Three small servomotors drive a robot's wrist through gears in a greased case. This part carries them and closes the case's rear. Positions are (y, z) from the gears' common axis.

1. Motors at (39.1, 8.3), (-39.1, 8.3) and (0, -53): flange 60 mm square, pilot 50 mm by 3 deep, four M5 screws on a 70 mm circle at 45°.
2. Each motor must come off to the rear with its 42 mm pinion on, and seal again with a 45 x 2.5 O-ring.
3. Gear case: M5 threads at (±40, -40) and (±15, 45). Two 6 mm dowels stand out at (±46, -29), with their spacing true to 0.04 mm.
4. On the axis it supports a shaft's 24 x 5 mm ball bearing, which must slide about 0.5 mm as the arm warms, and holds a fixed 12 mm tube.
5. The gears push each motor with up to 200 N.

120 a year.

Loads are small; what counts is where three motors sit relative to one gear axis. A flat plate of 6061-T6, 10 mm thick, is laser-cut to shape, then bored and drilled from both sides.

Each motor has a stepped bore. The 50 mm pilot seat is 5 mm deep, so 2 mm remain under the pilot for the O-ring. The hole then narrows to 44 mm, which passes the 42 mm pinion and leaves the ring a ledge.

The bearing's 24 mm seat comes in from the gear side, 6 mm deep, so a 5 mm bearing has 1 mm to slide. Only 3 mm of metal lie between it and the nearest pilot seats. Behind it a close hole holds the tube, which is bonded in.

The motors' M5 threads run right through, two diameters long. Four of them open into the grease, so the motors' screws are set in threadlocker, afresh each time a motor goes back, and the plate's face is set on the case in sealant. One dowel has a round hole. The other has a 6 x 7 mm slot pointing at the first, so their spacing cannot jam the plate.

The model, in CadQuery:

```python
"""Motor plate. The gears' common axis is x; the rear face, which carries the motors, is at x = 304, and the gear side at x = 314."""

import math
import cadquery as cq

CENTRE = [(0, 0)]
CLEAR = {3: 3.4, 4: 4.5, 5: 5.5, 6: 6.6, 8: 9, 10: 11, 12: 13.5, 16: 18}
LEAD_IN = 0.5
DOWEL_FLOAT = 0.5  # each way, in a dowel's slot
GLAND_H = 2


def polar(r, angle, about=(0, 0)):
    return (about[0] + r * math.cos(math.radians(angle)), about[1] + r * math.sin(math.radians(angle)))


def ring(circle, count, start=0, about=(0, 0)):
    return [polar(circle / 2, start + k * 360 / count, about) for k in range(count)]


def grid(us, vs):
    return [(u, v) for u in us for v in vs]


def both(v):
    return (-v, v)


MOTOR_SIDE, MOTOR_PILOT_D, MOTOR_CIRCLE, MOTOR_SCREW = 60, 50, 70, 5
B6802 = (15, 24, 5)

ELBOW_X1 = 376
WRIST_MODULE = 1
J4_TEETH = (66, 40)
SHAFT_TEETH = 40
J4_MOTOR_AT = (0, -WRIST_MODULE * sum(J4_TEETH) / 2)
J5_WAY, J6_WAY = 12, 168
J5_MOTOR_AT, J6_MOTOR_AT = polar(WRIST_MODULE * SHAFT_TEETH, J5_WAY), polar(WRIST_MODULE * SHAFT_TEETH, J6_WAY)
WRIST_MOTORS = [J4_MOTOR_AT, J5_MOTOR_AT, J6_MOTOR_AT]
CASE_X0 = ELBOW_X1 - 62
PLATE_X0 = ELBOW_X1 - 72
PLATE_T = CASE_X0 - PLATE_X0
PINION_WAY_D = 44
WRIST_PILOT = 3
PLATE_SCREWS, PLATE_DOWELS = grid(both(40), (-40,)) + grid(both(15), (45,)), grid(both(46), (-29,))
SKIRT = [(*J5_MOTOR_AT, 29), (*J6_MOTOR_AT, 29), (*J4_MOTOR_AT, 32), *[(y, z, 10) for y, z in PLATE_SCREWS]]
PLATE_SCREW_HOLES = [p for at in WRIST_MOTORS for p in ring(MOTOR_CIRCLE, 4, 45, at)]
DOWEL_D = 6
LINER_D = 12


def hull(plane, circles, grow=0.0):
    """The outline drawn tightly round circles (u, v, r), given anticlockwise."""
    circles = [(u, v, r + grow) for u, v, r in circles]
    ways = [
        math.atan2(v2 - v1, u2 - u1) - math.acos((r1 - r2) / math.hypot(u2 - u1, v2 - v1))
        for (u1, v1, r1), (u2, v2, r2) in zip(circles, circles[1:] + circles[:1])
    ]
    outline = plane
    for k, (u, v, r) in enumerate(circles):
        start, sweep = ways[k - 1], (ways[k] - ways[k - 1]) % math.tau
        first, middle, last = [polar(r, math.degrees(start + f * sweep), (u, v)) for f in (0, 0.5, 1)]
        outline = outline.lineTo(*first) if k else outline.moveTo(*first)
        outline = outline.threePointArc(middle, last)
    return outline.close()


def anticlockwise(circles):
    """Circles in anticlockwise order."""
    return sorted(circles, key=lambda c: math.atan2(c[1] + 10, c[0]))


def make_motor_plate():
    flanges = (
        cq.Workplane("YZ", origin=(PLATE_X0, 0, 0))
        .pushPoints(WRIST_MOTORS)
        .rect(MOTOR_SIDE, MOTOR_SIDE)
        .extrude(PLATE_T)
        .edges("|X")
        .fillet(6)
    )
    skirt = hull(cq.Workplane("YZ", origin=(PLATE_X0, 0, 0)), anticlockwise(SKIRT), -0.5).extrude(PLATE_T)
    plate = skirt.union(flanges)

    # motor pilots, and the ways for their pinions
    plate = (
        plate.pushPoints(WRIST_MOTORS)
        .circle(MOTOR_PILOT_D / 2)
        .cutBlind(WRIST_PILOT + GLAND_H)
        .pushPoints(WRIST_MOTORS)
        .circle(PINION_WAY_D / 2)
        .cutBlind(PLATE_T)
        .faces("<X")
        .edges("%CIRCLE")
        .filter(lambda e: abs(e.radius() - MOTOR_PILOT_D / 2) < 0.01)
        .chamfer(LEAD_IN)
    )

    # screws, and dowels: the last one only clocks the piece, in a slot that points at the first
    plate = (
        plate.pushPoints(PLATE_SCREW_HOLES)
        .circle(MOTOR_SCREW / 2)
        .cutBlind(PLATE_T)
        .pushPoints(PLATE_SCREWS)
        .circle(CLEAR[5] / 2)
        .cutBlind(PLATE_T)
        .pushPoints(PLATE_DOWELS[:1])
        .circle(DOWEL_D / 2)
        .cutBlind(PLATE_T)
        .pushPoints(PLATE_DOWELS[1:])
        .slot2D(DOWEL_D + 2 * DOWEL_FLOAT, DOWEL_D)
        .cutBlind(PLATE_T)
        .pushPoints(CENTRE)
        .circle((LINER_D + 0.1) / 2)
        .cutBlind(PLATE_T)
    )

    # the shaft is located at its far end, and its bearing slides here
    bearing = cq.Workplane("YZ", origin=(CASE_X0, 0, 0)).circle(B6802[1] / 2).extrude(-(B6802[2] + 1))
    return (
        plate.cut(bearing)
        .faces(">X")
        .edges("%CIRCLE")
        .filter(lambda e: abs(e.radius() - B6802[1] / 2) < 0.01)
        .chamfer(LEAD_IN)
    )


result = make_motor_plate()
```
